- Ends two motions of a gait trainer's foot drive: the carriage's travel, and the swing of the arm pivoted on it.
- Datum: the arm's pivot, and the inner face of the carriage plate (12 mm thick) that holds this part. Lengths to the rear.
- Carriage: 40 mm rubber buffers, 23 mm inboard and 106 mm below the pivot, must be met at -77 and +213 mm.
- Arm: a lug swings between two pads, 20 x 20 x 4 mm, centred 62 mm inboard and 111 mm below the pivot. Their seats are at -42.2 and +46.1 mm.
- The patient's weight presses the lug on the rear pad with up to 14.8 kN. The motor's peak can press either pad with 22.5 kN.
- Free height: from 95 to 129 mm below the pivot.
- The carriage has five 9 mm holes for this part's M8 screws, 111 mm below the pivot, at -64, 0, 62, 130 and 198 mm.
- Needed for left and right drives, 60 a year.

Both motions end at nearly the same height, so one bar can do both jobs. I mill it from 20 mm ground plate in 6061, because the pad seats and ends set the travel.

The bar is 290 mm long, its two ends being the buffer faces, and 36 mm deep over most of its length. Two cheeks reach inboard to 74 mm and hold the pads, with the lug between them.

The pads press 26 mm beyond the cheeks' root. The rear cheek carries the patient and, at worst, the motor's peak on top, 14.8 + 22.5 = 37.3 kN, so it widens to 72 mm there: 37.3 kN x 26 mm over 17.3 cm³ is 56 MPa. The front cheek meets only the motor, and the buffer leaves it 35 mm. It sees about 145 MPa at the motor's peak, which 6061-T6 bears.

Five M8 threads, 20 mm deep, face the carriage. The section is symmetrical about its mid-plane, so the bar turned over fits the other side.

CAD program (FreeCAD, mm):

```python
"""Stop bar, as it lies on the right side.

x = 0 on the carriage's inner face, with inboard toward -x; y = 0 at the arm's pivot, with +y to the rear;
z = 0 on the bar's mid-plane, 111 mm below the pivot.
"""

import math
import FreeCAD as App
import Part
from FreeCAD import Vector

X = Vector(1, 0, 0)
PITCH = {3: 0.5, 4: 0.7, 5: 0.8, 6: 1, 8: 1.25, 10: 1.5, 12: 1.75}  # ISO 261 coarse threads


def sin(a):
    return math.sin(math.radians(a))


def cos(a):
    return math.cos(math.radians(a))


def tan(a):
    return math.tan(math.radians(a))


POST_TUBE = (30, 40, 2)  # posts and their bearers
POST_X = 259
POST_Y = (25, 1005)
BLOCK_TOP = 40
RAIL_SEAT = 2
STRIDE_BUFFER = (40, 40, 23)
STOP_PAD = (20, 4)  # side and thickness of the pads that end the swing of arm and ankle
STRIDE = (-400, 170)  # back, forward; the step of 550 mm lies between the sensors
WALL_X = POST_X - POST_TUBE[0] / 2  # the face with the rails' seats
ARM_X = 192
ARM_SLOPE = 11
ARM_RANGE = (0, 20)
ARM_TUBE = (60, 80, 4)
ROOT_Y = 332
CARRIAGE_X = WALL_X - RAIL_SEAT + BLOCK_TOP
FLANGE_T = 8
STOP_BAR, STOP_BAR_Z, STOP_BAR_SCREWS_Y = (36, 20), -111, (-64, 0, 62, 130, 198)  # under the reducer: it meets the stride's buffers and the arm's ear
STOP_BAR_Y = [y + s * (POST_TUBE[1] / 2 + STRIDE_BUFFER[1]) + end - ROOT_Y for y, s, end in zip(POST_Y, (1, -1), STRIDE[::-1])]
STOP_EAR = (40, 98, 121)
STOP_CHEEK = 36


def corner(before, at, after):
    """Start, middle and end of the arc that rounds a corner (u, v, radius)."""
    p = Vector(*at[:2])
    a, b = (Vector(*before[:2]) - p).normalize(), (Vector(*after[:2]) - p).normalize()
    half = math.degrees(a.getAngle(b)) / 2
    return p + a * (at[2] / tan(half)), p + (a + b).normalize() * (at[2] / sin(half) - at[2]), p + b * (at[2] / tan(half))


def outline(points):
    """A face through corners (u, v), or (u, v, radius) where they are rounded."""
    arcs = [corner(points[k - 1], p, points[(k + 1) % len(points)]) if len(p) > 2 else (Vector(*p),) for k, p in enumerate(points)]
    edges = []
    for arc, following in zip(arcs, arcs[1:] + arcs[:1]):
        if len(arc) > 1:
            edges.append(Part.Arc(*arc).toShape())
        if (following[0] - arc[-1]).Length > 1e-6:
            edges.append(Part.LineSegment(arc[-1], following[0]).toShape())
    return Part.Face(Part.Wire(edges))


def drill(shape, d, points, way, depth):
    return shape.cut([Part.makeCylinder(d / 2, depth, Vector(*p), way) for p in points])


def tap(shape, d, points, way, depth):
    """Blind threads, with the core hole two pitches deeper."""
    shape = drill(shape, d, points, way, depth)
    return drill(shape, round(d - PITCH[d], 1), points, way, depth + 2 * PITCH[d])


EAR_TAPER = (ARM_RANGE[1] - ARM_RANGE[0]) / 2
EAR_X = ARM_X + ARM_TUBE[0] / 2 + FLANGE_T - STOP_PAD[0] / 2  # the middle of ear and lug together


def ear_reach(s, lift):
    """y of the ear's front (-1) or rear (1) flank where it meets its pad."""
    lean = ARM_SLOPE - lift - s * EAR_TAPER
    return s * STOP_EAR[0] / cos(lean) - STOP_BAR_Z * tan(lean) + s * STOP_PAD[0] / 2 * abs(tan(lean))


CHEEKS_Y = [round(ear_reach(s, lift) + s * STOP_PAD[1], 1) for s, lift in zip((-1, 1), ARM_RANGE[::-1])]

(w, t), (front, rear), reach = STOP_BAR, STOP_BAR_Y, EAR_X - STOP_PAD[0] / 2 - 2 - CARRIAGE_X
profile = outline([(0, front), (0, rear), (-w, rear, 2), (-w, CHEEKS_Y[1] + 2 * STOP_CHEEK, 20), (reach, CHEEKS_Y[1] + STOP_CHEEK / 2, 6), (reach, CHEEKS_Y[1], 1),
                   (-w, CHEEKS_Y[1], 6), (-w, CHEEKS_Y[0], 6), (reach, CHEEKS_Y[0], 1), (reach, front, 6)])
bar = profile.translated(Vector(0, 0, -t / 2)).extrude(Vector(0, 0, t))
bar = tap(bar, 8, [(0, y, 0) for y in STOP_BAR_SCREWS_Y], -X, 20)

result = bar
Part.show(result)
```
